We need a spacer between a drone's motor and the plate that carries its two folding blades. Take the motor's rotating top face as the datum. It is flat to 46 mm diameter, has a 15 mm shaft end standing 5 mm proud, and four M4 threads on a 30 mm circle.

The blade plate above is 12 mm thick and 44 mm wide at its middle, with a 20 mm reamed centre bore and clearance holes on the same circle. Both parts must run true to the shaft at 3,400 rpm.

The joint passes 14.2 N m of peak torque and 285 N of lift. For transport, a 4 mm draw cord is looped round the spacer by hand, under the plate. It lives outdoors. Yearly need: 360.

Concentricity decides the process. I turn the drum from 6061-T6, with a 15 mm bore on the motor's shaft and a 19.96 mm spigot, 3 mm high, in the plate's bore. The drum centres both parts, and the screws only clamp.

Four 4.5 mm holes let long M4 screws run from the plate into the motor. Friction carries the torque: at a coefficient of 0.15 it asks 14.2 / (0.15 x 0.015) = 6.3 kN, or 1.6 kN a screw.

The 42 mm diameter stays inside the motor's flat and the plate's middle, and puts metal all round the screws. A height of 14 mm leaves 10 mm beside the cord, so that it passes round easily. The outer edges are broken by 0.5 mm, so they don't cut the cord.

CAD program (build123d, mm):

```python
"""Hub drum."""

from build123d import *

CLEAR = {3: 3.4, 4: 4.5, 5: 5.5, 6: 6.6}  # ISO 273 clearance holes
LEAD = 0.5  # lead-in of bores and spigots
SHAFT_D = 15
DRUM_D, DRUM_H, DRUM_SPIGOT, DRUM_PLAY, HUB_PCD = 42, 14, (20, 3), 0.04, 30
HUB_HOLES = [(sx * round(HUB_PCD / 8**0.5, 2), sy * round(HUB_PCD / 8**0.5, 2)) for sx in (-1, 1) for sy in (-1, 1)]


def circles(points, d):
    with BuildSketch() as s:
        with Locations(*points):
            Circle(d / 2)
    return s.sketch


def section(*points):
    """A half section (radius, height), to be revolved about z."""
    with BuildSketch(Plane.XZ) as s:
        Polygon(*points, align=None)
    return s.sketch


r, bore, spigot, top = DRUM_D / 2, SHAFT_D / 2, (DRUM_SPIGOT[0] - DRUM_PLAY) / 2, DRUM_H + DRUM_SPIGOT[1]
with BuildPart() as p:
    revolve(section((bore + LEAD, 0), (r - LEAD, 0), (r, LEAD), (r, DRUM_H - LEAD), (r - LEAD, DRUM_H), (spigot, DRUM_H), (spigot, top - LEAD), (spigot - LEAD, top),
                    (bore, top), (bore, LEAD)), Axis.Z)
    extrude(circles(HUB_HOLES, CLEAR[4]), top, mode=Mode.SUBTRACT)

result = p.part
```
